The chef figure's left arm is only an empty sleeve, and something must fill it out at the shoulder so that it does not hang flat. It is fixed to the flat outer face of a 1 mm stainless side plate and reaches through a 68 mm round armhole in the jacket, which lies 5 to 7 mm outside that plate, into a sleeve that bulges some 70 mm from the jacket. It carries only cloth, which is pulled off over it for washing and may be damp, and 300 are needed a year.

Cloth is the only load, so this can be a thin hollow cup. I spin it from a disc of 304 over a mandrel. One mandrel is cheap enough for 300 a year, and the cup has no seam to catch the sleeve.

The outside diameter is 60 mm, which leaves 4 mm all round in the armhole for the jacket to slip over. At 30 mm deep it reaches more than 20 mm past the jacket into the sleeve, so the cloth starts outward before it falls.

The closed end has a 10 mm outside radius, so there is no edge to show through the cloth or wear it. The wall is 0.8 mm, close to the plate's 1 mm, and the open rim is welded to the plate. The same steel on both sides stands damp cloth without paint.

The model, in FreeCAD:

```python
"""Shoulder stub. A spun cup that fills out the empty left sleeve."""

import FreeCAD as App
import Part
from FreeCAD import Vector

STUB_D = 60
STUB_L = 30
STUB_T = 0.8


def plug(radius, length, corner):
    """A cylinder standing on the origin, its top edge rounded by corner."""
    body = Part.makeCylinder(radius, length)
    rim = [e for e in body.Edges if e.CenterOfMass.z > length - 0.01]
    return body.makeFillet(corner, rim)


r = STUB_D / 2
stub = plug(r, STUB_L, 10).cut(plug(r - STUB_T, STUB_L - STUB_T, 10 - STUB_T))

result = stub
Part.show(result)
```
